The forearm of a bomb disposal robot turns on this shaft. Measure along it from the upper arm's middle plane, right positive.

- A bronze worm wheel sits from -13.8 to 13.8 mm. Its bore is a hexagon 27 mm across flats.
- A lined bush, bore 25 mm, lies from 13.95 to 25.45 mm on each side. Each is pushed on over its end of the shaft.
- Two forearm plates start at ±26 mm and are 22 mm thick. The left one has a hexagonal bore, 21 mm across flats. It takes all the torque and may have no play.
- The right plate has a round 22 mm bore. It must slide on by hand at any angle, to find its own screws.

Torque is 119 N m rated and 175 N m at the current limit, where the wheel's teeth push with 5.8 kN. The joint is greased and sealed. We need 40 a year.

One end must grip and the other must slide, so the two ends differ. The left is a hexagon of 21.04 mm, tight in its plate by 0.04. The right is a plain pin of 21.97 mm. Both are 20 mm long and thinner than the 25 mm bushes, which therefore pass over them.

The middle is a hexagon of 26.94 mm. The 0.06 mm of play in the wheel is filled with retaining compound. Its corners are blunt, as the blank is turned to 30 mm first.

A 12 mm bore runs through. The left hexagon is the weakest section: taken as a 21 mm tube, it sees 175,000 / 1,624 = 108 MPa of shear at peak. 42CrMo4 carries this easily, also as a repeated load.

The shaft is turned from bar, and both hexagons are milled in one holding, so that their flats line up. The journals are ground to 24.97 mm to run smoothly in the lined bushes.

CAD program (CadQuery, mm):

```python
"""Elbow shaft. Drives the left forearm plate alone. The right plate slides onto a round pin, and so finds its screws at any angle."""

import math

import cadquery as cq

LEAD_IN = 0.5
SLIDING_FIT = 0.03  # the play of what goes on and comes off by hand
WHEEL_HUB_W = 27.6
WHEEL_HEX = 27
SHAFT_D, SHAFT_HEX, SHAFT_BORE, SHAFT_HALF = 25, 21, 12, 46
SHAFT_END_D, ELBOW_PIN_D = SHAFT_D - SLIDING_FIT - 2 * LEAD_IN, 22
HEX_BOND, HEX_PRESS = 0.06, 0.04  # retaining compound fills the first in the worm wheel; the left forearm plate is tight by the second
LINK_HALF = 25
FORK = LINK_HALF + 1


def mill_hexagon(flats, start, end):
    return (
        cq.Workplane("XY", origin=(0, 0, start))
        .circle(flats)
        .polygon(6, flats / math.cos(math.pi / 6))
        .extrude(end - start)
    )


right_end = ELBOW_PIN_D - SLIDING_FIT

hub, journal = WHEEL_HUB_W / 2, SHAFT_D - SLIDING_FIT
half_section = [
    (SHAFT_BORE / 2, -SHAFT_HALF),
    (SHAFT_END_D / 2 - 1.5, -SHAFT_HALF),
    (SHAFT_END_D / 2, -SHAFT_HALF + 1.5),
    (SHAFT_END_D / 2, -FORK),
    (journal / 2, -FORK + LEAD_IN),
    (journal / 2, -hub),
    (30 / 2, -hub),
    (30 / 2, hub),
    (journal / 2, hub),
    (journal / 2, FORK - LEAD_IN),
    (journal / 2 - LEAD_IN, FORK),
    (right_end / 2, FORK),
    (right_end / 2, SHAFT_HALF - 1.5),
    (right_end / 2 - 1.5, SHAFT_HALF),
    (SHAFT_BORE / 2, SHAFT_HALF),
]

shaft = (
    cq.Workplane("XZ")
    .polyline(half_section)
    .close()
    .revolve(360, (0, 0, 0), (0, 1, 0))
    .cut(mill_hexagon(WHEEL_HEX - HEX_BOND, -hub, hub))
    .cut(mill_hexagon(SHAFT_HEX + HEX_PRESS, -SHAFT_HALF, -FORK))
)

result = shaft
```
